This is the outermost, fixed tube of a four-stage telescope that carries an X-ray head. Datum: tube axis and lower end; angles seen from above.

- Length 700 mm. The deck above and a collar below each hold it by three M6 screws, 98 mm from the axis at 90, 210 and 330 degrees.
- Three steel guide bars, 19.8 x 8 x 700 mm, stand inside at 270, 30 and 150 degrees, backs 81 mm from the axis. Each has nine M5 threads from z = 30, every 80 mm.
- A 16 x 1.5 mm strip hides each row of screws and must lie flush.
- A key must reach roller eccentrics 19.4 mm anticlockwise of each bar's middle, at z = 453.5, 481.5, 509.5, 601, 629 and 657.

Bending is 126 N m. It is in patients' view. 150 a year.

The shape is constant over 700 mm, so it is extruded in 6063 and then sawn, drilled, tapped and powder coated. One die gives walls, ribs and strip grooves.

Three guide bars call for three wide flats, and the end screws sit between them: a hexagon with wide faces 87 mm and narrow faces 105 mm from the axis, corners rounded to 24 mm.

Strength doesn't set the wall. Taken as a 180 mm tube, 126 N m gives about 0.9 MPa. The screws do: a 1.5 mm strip groove and a 3.1 mm countersunk M5 head leave 1.4 mm of a 6 mm wall. The grooves are 16.4 mm wide.

Inside each narrow face a rib, 14 mm wide, gives the M6 threads 4 mm of metal on both sides, tapped 20 mm deep at each end. Six 5.5 mm holes beside each groove let the key through.

The part in build123d (millimetres):

```python
"""First section."""

from math import cos, radians, sin
from build123d import *

ROLLER_D = 19
SECTIONS = [(87, 105), (69, 87), (51, 69), (33, 51)]  # from the axis to a wide and to a narrow face
SECTION_L, SECTION_WALL, CORNER_R = 700, 6, (24, 20, 16, 12)
WIDE, NARROW = (270, 30, 150), (90, 210, 330)
STAGE_STROKE = 500
STAGE_SHUT = 28
GUIDE_BAR, GUIDE_SCREWS = (19.8, 8), range(30, SECTION_L, 80)
STAGE_ROLLERS = (15, SECTION_L - STAGE_SHUT - STAGE_STROKE - ROLLER_D / 2)  # below a section's top
STAGE_SHEAVE = (37.5, 90)
COVER_STRIP = (16, 1.5)
BONDING_SCREW = (0, 55)
X, Y, Z = Vector(1, 0, 0), Vector(0, 1, 0), Vector(0, 0, 1)
CUT, FOOT = Mode.SUBTRACT, (Align.CENTER, Align.CENTER, Align.MIN)
PITCH = {3: 0.5, 4: 0.7, 5: 0.8, 6: 1, 8: 1.25, 10: 1.5, 12: 1.75}
CLEAR = {3: 3.4, 4: 4.5, 5: 5.5, 6: 6.6, 8: 9, 10: 11, 12: 12.5}
SIDES = (-1, 1)


def on(point=(0, 0, 0), axis=Z, spin=0):
    """The place at a point whose z runs along the axis."""
    axis = Vector(axis).normalized()
    across = Y if abs(axis.X) > 0.99 else X - axis * axis.X
    return Plane(point, across, axis).location * Rot(0, 0, spin)


def polar(r, angle, centre=(0, 0)):
    return centre[0] + r * cos(radians(angle)), centre[1] + r * sin(radians(angle))


def at_z(z, points):
    return [(u, v, z) for u, v in points]


def shifted(points, by, closed):
    """The corners of a line of straights moved to its left, each with the way it turns (1 left, -1 right)."""
    ways = [(Vector(*b[:2]) - Vector(*a[:2])).normalized() for a, b in zip(points, points[1:] + points[:closed])]
    pairs = zip(ways[-1:] + ways, ways) if closed else zip(ways[:1] + ways, ways + ways[-1:])
    return [(Vector(*p[:2]) + Z.cross(a + b) * (by / (1 + a.dot(b))), (a.cross(b).Z > 1e-9) - (a.cross(b).Z < -1e-9)) for p, (a, b) in zip(points, pairs)]


def outline(points, inset=0):
    """A sketch from corners (u, v) or (u, v, radius); with an inset they run anticlockwise."""
    corners = shifted(points, inset, True)
    with BuildSketch() as sketch:
        Polygon(*[(p.X, p.Y) for p, _ in corners], align=None)
        for (p, turn), given in zip(corners, points):
            if len(given) > 2 and given[2] and given[2] - turn * inset > 0:
                fillet(sketch.vertices().sort_by_distance(p)[0], given[2] - turn * inset)
    return sketch.sketch


def prism(points, span, plane=Plane.XY, mode=Mode.ADD, inset=0):
    """An outline on the plane, extruded over a span of the third coordinate."""
    way = plane.z_dir * sum(plane.z_dir)
    extrude(plane.offset(min(span) * sum(plane.z_dir)) * outline(points, inset), abs(span[1] - span[0]), dir=way, mode=mode)


def pegs(d, points, axis, length, mode=Mode.ADD):
    with Locations(*[on(p, axis) for p in points]):
        Cylinder(d / 2, length, align=FOOT, mode=mode)


def holes(d, points, axis, depth):
    pegs(d, points, axis, depth, CUT)


def tapped(d, points, axis, depth):
    """Blind threads; the core hole runs two pitches further."""
    holes(d, points, axis, depth)
    holes(d - PITCH[d], points, axis, depth + 2 * PITCH[d])


def countersunk(d, points, axis, depth):
    """Clearance holes for ISO 10642 heads."""
    holes(CLEAR[d], points, axis, depth)
    with Locations(*[on(p, axis) for p in points]):
        Cone(1.12 * d, d / 2, 0.62 * d, align=FOOT, mode=CUT)


def section_corners(k, grow=0):
    """The outline of telescope section k, anticlockwise."""
    wide, narrow = (a + grow for a in SECTIONS[k])
    along = (narrow - wide / 2) / sin(radians(60))
    return [(*polar(side * along, angle + 90, polar(wide, angle)), max(CORNER_R[k] + grow, 1)) for angle in WIDE for side in SIDES]


def section_screws(k):
    return [polar(SECTIONS[k][1] - 7, angle) for angle in NARROW]


def face_place(k, angle, along=0, z=0, out=0):
    """A point on a wide face of section k."""
    return *polar(along, angle + 90, polar(SECTIONS[k][0] + out, angle)), z


def outward(angle):
    return Vector(*polar(1, angle))


ROLLER_OFFSET = (GUIDE_BAR[0] + ROLLER_D) / 2  # one roller of each pair is eccentric, and is set to leave no play
k = 0

narrow = SECTIONS[k][1]
with BuildPart() as section:
    prism(section_corners(k), (0, SECTION_L))
    prism(section_corners(k, -SECTION_WALL), (0, SECTION_L), mode=CUT)
    with PolarLocations(narrow - 9, 3, NARROW[0]):  # ribs for the end screws
        Box(10, 14, SECTION_L, align=FOOT)
    tapped(6, at_z(0, section_screws(k)), Z, 20)
    tapped(6, at_z(SECTION_L, section_screws(k)[:1 if k in (1, 2) else 3]), -Z, 20)
    if k < 3:
        with PolarLocations(SECTIONS[k][0], 3, WIDE[0]):  # the guide bars' screws lie under a strip in this groove
            Box(2 * COVER_STRIP[1], COVER_STRIP[0] + 0.4, SECTION_L, align=FOOT, mode=CUT)
    for angle in WIDE:
        if k < 3:
            countersunk(5, [face_place(k, angle, 0, z, -COVER_STRIP[1]) for z in GUIDE_SCREWS], -outward(angle), SECTION_WALL)
            keys = [SECTION_L - n * STAGE_SHUT - z for n in range(1, 4 - k) for z in STAGE_ROLLERS]  # with the telescope shut, a key reaches every eccentric through these
            holes(CLEAR[5], [face_place(k, angle, ROLLER_OFFSET, z) for z in keys], -outward(angle), SECTION_WALL + 0.5)
        if k:
            holes(6, [face_place(k, angle, side * ROLLER_OFFSET, SECTION_L - z) for side in SIDES for z in STAGE_ROLLERS], -outward(angle), SECTION_WALL + 0.5)
    if k in (1, 2):
        holes(4, [face_place(k, WIDE[1], *STAGE_SHEAVE)], -outward(WIDE[1]), SECTION_WALL + 0.5)
    if k == 3:
        countersunk(4, [face_place(k, WIDE[2], *BONDING_SCREW)], -outward(WIDE[2]), 0.1)
        holes(4, [face_place(k, WIDE[2], *BONDING_SCREW)], -outward(WIDE[2]), SECTION_WALL + 0.5)

result = section.part
```
